A weather station has to stand in clean wind above the antennas on a boat's sensor box, the tallest of which is 123 mm, and this part holds it up. Measured from the box's lid, it stands in a foot with a 38.1 mm socket from 6 to 26 mm; the station slides over its top with a socket for a 38 mm tube, 36 mm deep. The station weighs 0.52 kg, its centre lies about 110 mm above its lower edge, a knock-down loads it at 3 g, and its cable runs down inside. Salt spray and sun act on it all year, and 20 boats are built annually.

Both sockets ask for a 38 mm tube and the cable asks for a hollow one, so I saw a standard 6061-T6 tube to length and powder-coat it between the sockets. The lower 20 mm and the upper 36 mm are masked and keep only the thin conversion coat that goes on under the powder. Powder adds 0.06 to 0.1 mm a side, which would make the tube at least 38.12 mm thick, too much for the foot's 38.1 mm socket, and the glue would hold only as well as the powder does.

The antennas set that length. I put the station's lower edge at 140 mm, 17 mm above the tallest. The tube then runs from 6 mm, at the bottom of the foot's socket, to 176 mm, at the top of the station's: 170 mm.

A 2 mm wall is ample. At 3 g the station pushes with 15 N, about 224 mm above the rim of the foot. That is 3.4 N m on a section modulus of 1,930 mm³, or 1.8 MPa. The 34 mm bore leaves plenty of room for the cable.

There are no holes: the lower end is bonded into its foot, and the station clamps the upper end from outside.

CAD program (OpenSCAD, mm):

```openscad
// Mast. z = 0 is its lower end, 6 mm above the box's lid.

$fn = 96;

MAST_D = 38;
MAST_LONG = 170;

bore = MAST_D - 4;

eps = 0.01;

difference() {
    cylinder(d = MAST_D, h = MAST_LONG);
    translate([0, 0, -eps])
        cylinder(d = bore, h = MAST_LONG + 2 * eps);
}
```
